- Link between shoulder and elbow of a robot arm that carries 25 kg; 50 a year.
- Shoulder end, the datum: a Ø190 face with a Ø130 centring bore 5 mm deep, eight M8 threads 17 mm deep on a Ø164 circle from 22.5°, and a Ø8 dowel on that circle at 180°, 9 mm proud. A plastic sleeve, bore 151.1 and 19 mm high, slides on from the elbow end and covers the screws on the arm's flange.
- Elbow end: a cuff, bore 129, outside 138 and 16 mm deep, whose bottom is 728 mm from the datum. Ten M4 screws and five Ø6 dowels with M4 pulling threads come in radially through it, 9 and 7 mm from its bottom. They are evenly spaced, the dowels from 0°, opposite the shoulder's dowel, and the screws from 18°. The elbow's outside is Ø142, and a rubber band brings the cuff to the same size and covers its screws.
- Power and signal cables run inside.
- Bending: 850 N m at the shoulder, about 400 N m at the elbow.
- It works close to people, so no sharp edges; factory air.
- Light and stiff: what it weighs, the shoulder must lift.

A closed tube is the stiffest light shape, and it hides the cables. I have it sand cast in A356 round one core, with only the ends turned.

The wall is 5 mm, and thins to 4.2 mm at 15 mm before the cuff, where the wider tube is still stronger than the waist. The outside runs in one arc from Ø149.5 through a Ø126 waist to Ø142, where it meets the elbow. Even if the full 850 N m acted at the waist, its section modulus of 55,300 mm³ keeps the stress at 15 MPa. So stiffness sets the diameter.

At the shoulder a 15 mm flange, Ø190, takes the eight screws from outside, beside the narrower tube. A Ø129.9 pilot, 4 mm high, centres it.

The elbow end is a Ø128.9 spigot with an 8 mm wall, tapped for the M4 screws. Its five dowels carry the shear: 4 × 400/(5 × 0.129) = 2.5 kN each, or about 160 MPa beside their pulling threads. Their holes are reamed together with the elbow's cuff, so all five bear.

The part in build123d (millimetres):

```python
"""Upper arm."""

import math
from types import SimpleNamespace as Sizes
from build123d import *

CLEAR = {2: 2.4, 3: 3.4, 4: 4.5, 5: 5.5, 6: 6.6, 8: 9, 10: 11}
REAMER_UNDER = 0.01
LEAD = 0.5  # lead-in chamfer
LARGE_TERMINAL = Sizes(name="Large terminal", m=4, w=10, pins=3, pin_pitch=4.44, pitch=14, amps=85)
SMALL_TERMINAL = Sizes(name="Small terminal", m=3, w=7, pins=2, pin_pitch=5.87, pitch=11, amps=50)
SHOULDER_DRIVE = Sizes(
    name="Shoulder", out_z=15, rollers_z=43, seat_z=94, rear_z=98, spigot=131, spigot_z=111,
    hub=94, hub_t=9, hub_z=102, hub_pcd=85, hub_m=4, hub_screw=12, collar=6, pilot=60, pilot_depth=62, bore=35,
    motor=115, air_gap_d=87, rotor_bore=72, stack_z=120, stack=50, winding=6.5, torque=8.2, amps=(56, 70),
    carrier=140, carrier_m=4, carrier_screw=12, wall_z=179, back_z=192, journal=40, bearing=52,
    brake=100, brake_plate=4, brake_torque=7, post_r=56, post_m=4, post=40, stud=12, holder_screw=20,
    tube=30, tube_wall=1.5, tube_seat=9, steady=37, board=130, terminal=LARGE_TERMINAL, motor_r=46, bus_r=54,
    bridge_screw=50, wire=6.2, lead=4.5, lead_r=59, lead_hole=12, grams=(1650, 620, 34, 900))
ELBOW_DRIVE = Sizes(
    name="Elbow", out_z=1, rollers_z=23, seat_z=58, rear_z=64, spigot=102, spigot_z=73,
    hub=68, hub_t=6, hub_z=66, hub_pcd=61, hub_m=3, hub_screw=10, collar=5, pilot=42, pilot_depth=32, bore=24,
    motor=94, air_gap_d=70, rotor_bore=51, stack_z=79, stack=26, winding=5, torque=3.7, amps=(37, 57),
    carrier=110, carrier_m=3, carrier_screw=10, wall_z=112, back_z=121, journal=30, bearing=42,
    brake=74, brake_plate=3, brake_torque=4, post_r=41, post_m=3, post=25, stud=8, holder_screw=20,
    tube=20, tube_wall=1, tube_seat=6, steady=27, board=100, terminal=LARGE_TERMINAL, motor_r=32, bus_r=40,
    bridge_screw=30, wire=4, lead=4, lead_r=45, lead_hole=11, grams=(640, 330, 26, 380))
WRIST_DRIVE = Sizes(
    name="Wrist", out_z=1, rollers_z=15, seat_z=37, rear_z=41, spigot=73, spigot_z=50,
    hub=50, hub_t=5, hub_z=46, hub_pcd=43, hub_m=3, hub_screw=8, collar=4, pilot=26, pilot_depth=22, bore=16,
    motor=70, air_gap_d=51, rotor_bore=34, stack_z=56, stack=18, winding=5, torque=1.25, amps=(14, 22),
    carrier=80, carrier_m=3, carrier_screw=8, wall_z=80, back_z=89, journal=20, bearing=32,
    brake=56, brake_plate=2, brake_torque=1, post_r=34, post_m=3, post=20, stud=7, holder_screw=20,
    tube=15, tube_wall=1, tube_seat=6, steady=21, board=78, terminal=SMALL_TERMINAL, motor_r=24, bus_r=30,
    bridge_screw=25, wire=2.6, lead=2.2, lead_r=33.5, lead_hole=7, grams=(235, 140, 18, 170))
HAND_DRIVE = Sizes(**vars(WRIST_DRIVE) | dict(
    name="Hand", seat_z=30, rear_z=34, spigot=51, spigot_z=43, hub=43, hub_z=48, hub_pcd=36, pilot=20, pilot_depth=4,
    motor=50, air_gap_d=35, rotor_bore=26, stack_z=61, stack=20, winding=3.5, torque=0.58, amps=(7, 12),
    carrier=58, wall_z=86, back_z=95, brake=43, brake_torque=0.8, post_r=25, tube_seat=4.5, board=74, motor_r=22, bus_r=28,
    lead=1.5, lead_r=25, lead_hole=5, grams=(145, 62, 18, 110)))
BOARD_T = 1.6
HOLDER_H = 13.5
RING_OVER = 11
BRIDGE = Sizes(shelf=4, pad=3, play=1, over=4.5)
SEAM_SLIP = 0.1
ELBOW_SEAM = Sizes(d=142, cuff=16, bore=129, trim=3, m=4, screws=10, screw=12, screw_z=9, dowel=6, dowel_z=7)
WRIST_SEAM = Sizes(d=104, cuff=11, bore=93, trim=0, m=3, screws=8, screw=10, screw_z=5.5, dowel=4, dowel_z=5)
HAND_SEAM = Sizes(d=108, cuff=12, bore=97, trim=2.5, m=3, screws=8, screw=10, screw_z=7, dowel=4, dowel_z=5.5)
TOOL_SEAM = Sizes(d=81, cuff=9, bore=70, trim=0, m=3, screws=6, screw=8, screw_z=4.6, dowel=4, dowel_z=4)
FLANGE = Sizes(d=180, gap=1.5, pilot=130, slip=0.1, pilot_h=4, pcd=164, m=8, screws=8, screw=20, grip=7.5, thread=17, start=22.5, access=14, dowel=8, dowel_in=11)
SHOULDER = Sizes(
    name="Shoulder", drive=SHOULDER_DRIVE, mouth=None, seam=None,
    neck=195, belly=201, shift=2.5, crease=34, crease_slant=25, ramp=14,
    branch=190, branch_z=134, branch_x=107, branch_wall=23, flare=20,
    rim=218, slant=17.5, top=280, top_d=187, dome=4, cap_r=86, cap_m=4, cap_screws=((40, 40), (90, 65), (142, 80)),
    reducer="Shoulder", size=45, ratio=160, rated=819, peak=1147, tilt=1150, grams=(7400, 1900, 800),
    flange=180, flange_t=63, body=140, ring=18, sleeve=148, sleeve_z=128, pcd=164, m=8, screws=8, screw=80,
    out=122, out_pcd=98, out_m=8, out_screws=8, out_screw=25, recess=116, floor=11.5)
ELBOW = Sizes(
    name="Elbow", drive=ELBOW_DRIVE, mouth=ELBOW_SEAM, seam=ELBOW_SEAM,
    neck=142, belly=147, shift=2, crease=22, crease_slant=25, ramp=9,
    branch=142, branch_z=82, branch_x=75, branch_wall=6, flare=9,
    rim=137, slant=16, top=173, top_d=132, dome=3, cap_r=60, cap_m=3, cap_screws=((45, 25), (135, 50)),
    reducer="Elbow", size=40, ratio=160, rated=420, peak=647, tilt=450, grams=(3000, 900, 300),
    flange=135, flange_t=45, body=110, ring=12, sleeve=116, sleeve_z=86, pcd=123, m=6, screws=12, screw=55,
    out=94, out_pcd=76, out_m=8, out_screws=8, out_screw=20, recess=100, floor=8.5)
CAST_WALL = 5
UPPER_ARM = 910
UPPER_ROOT, UPPER_WAIST, UPPER_FLANGE, SLEEVE_H = 149.5, 126, 15, 19
DOWN = (Align.CENTER, Align.CENTER, Align.MAX)
FLIP = Rot(180, 0, 0)
UPPER_L = UPPER_ARM - SHOULDER.branch_x - ELBOW.branch_x
for s in (ELBOW_SEAM, WRIST_SEAM, HAND_SEAM, TOOL_SEAM):
    s.dowel_hole = s.dowel - REAMER_UNDER
for d in (SHOULDER_DRIVE, ELBOW_DRIVE, WRIST_DRIVE, HAND_DRIVE):
    d.board_z = d.back_z + d.brake_plate + d.post
    d.board_top = d.board_z + BOARD_T
    d.brake_bore = d.journal - 1
    d.tube_z = d.out_z - d.tube_seat
    d.tube_l = d.board_top + HOLDER_H - d.tube_z
    d.bridge_h = d.board_z - BRIDGE.pad - d.back_z
    d.bridge_w = 2 * (d.terminal.pitch + BRIDGE.over)
    d.bridge_x = ((d.journal + RING_OVER + 3) // 2, d.carrier // 2 + 2)
    d.arch = math.ceil(1.25 * d.lead_hole + 1)


def section(*corners):
    """Half section of a turned shape through corners (diameter, z); a third number chamfers the corner."""
    spots, points = [Vector(c[0] / 2, 0, c[1]) for c in corners], []
    for k, (corner, spot) in enumerate(zip(corners, spots)):
        neighbours = (spots[k - 1], spots[(k + 1) % len(spots)])
        points += [spot + (n - spot).normalized() * corner[2] for n in neighbours] if corner[2:] else [spot]
    return Face(Wire.make_polygon(points))


def drilled(d, depth):
    Cylinder(d / 2, depth, align=DOWN, mode=Mode.SUBTRACT)


def circle_of(count, pcd, z, start=0, turn=Location()):
    return [Rot(0, 0, start + k * 360 / count) * Pos(pcd / 2, 0, z) * turn for k in range(count)]


def radial(count, d, z, start=0):
    return circle_of(count, d, z, start, Rot(0, 90, 0))


def passage(j):
    return (j.mouth.bore if j.mouth else FLANGE.pilot) - 10


def seam_spots(s, d, z=0):
    return radial(s.screws, d, z + s.screw_z, 180 / s.screws)


def seam_dowels(s, d, z=0):  # in every other gap between the screws
    return radial(s.screws // 2, d, z + s.dowel_z)


def flange_spots(z, turn=Location()):
    return circle_of(FLANGE.screws, FLANGE.pcd, z, FLANGE.start, turn)


def flange_dowel(z):
    return Pos(-FLANGE.pcd / 2, 0, z)


def waisted(d0, z0, waist, d1, z1):
    """Half section of a solid between two round ends, whose side is one arc through the waist."""
    side = Edge.make_three_point_arc((d0 / 2, 0, z0), (waist / 2, 0, (z0 + z1) / 2), (d1 / 2, 0, z1))
    ends = Wire.make_polygon([(d1 / 2, 0, z1), (0, 0, z1), (0, 0, z0), (d0 / 2, 0, z0)], close=False)
    return Face(Wire([side, *ends.edges()]))


def upper_arm_skin(wall=0):
    return waisted(UPPER_ROOT - 2 * wall, UPPER_FLANGE + SLEEVE_H, UPPER_WAIST - 2 * wall, ELBOW_SEAM.d - 2 * wall, UPPER_L - ELBOW_SEAM.cuff - wall * 3)


def upper_arm_room():
    root, end = UPPER_FLANGE + SLEEVE_H, UPPER_L - ELBOW_SEAM.cuff - 3 * CAST_WALL
    with BuildPart() as room:
        revolve(upper_arm_skin(CAST_WALL))
        revolve(section((0, -20), (passage(SHOULDER), -20), (passage(SHOULDER), 8), (UPPER_ROOT - 2 * CAST_WALL, root), (0, root)))
        revolve(section((0, end), (ELBOW_SEAM.d - 2 * CAST_WALL, end), (ELBOW_SEAM.bore - 16, end + 12), (ELBOW_SEAM.bore - 16, UPPER_L + 20), (0, UPPER_L + 20)))
    return room.part


s, root, shoulder = ELBOW_SEAM, UPPER_FLANGE + SLEEVE_H, UPPER_L - ELBOW_SEAM.cuff
with BuildPart() as arm:
    revolve(upper_arm_skin())
    revolve(section((0, -FLANGE.pilot_h), (FLANGE.pilot - FLANGE.slip, -FLANGE.pilot_h, LEAD), (FLANGE.pilot - FLANGE.slip, 0), (SHOULDER.branch, 0, 1), (SHOULDER.branch, UPPER_FLANGE, 3), (UPPER_ROOT, UPPER_FLANGE), (UPPER_ROOT, root), (0, root)))
    revolve(section((0, shoulder), (s.bore - SEAM_SLIP, shoulder), (s.bore - SEAM_SLIP, UPPER_L, LEAD), (0, UPPER_L)))
    add(upper_arm_room(), mode=Mode.SUBTRACT)
    with Locations(flange_spots(UPPER_FLANGE)):
        drilled(CLEAR[FLANGE.m], UPPER_FLANGE)
    with Locations([Pos(0, 0, UPPER_L) * FLIP * spot for spot in seam_spots(s, s.bore - SEAM_SLIP)]):
        drilled(s.m, 12)
    with Locations([Pos(0, 0, UPPER_L) * FLIP * spot for spot in seam_dowels(s, s.bore - SEAM_SLIP)]):
        drilled(s.dowel_hole, 12)
    with Locations(flange_dowel(UPPER_FLANGE)):
        drilled(FLANGE.dowel + 0.02, UPPER_FLANGE)

result = arm.part
```
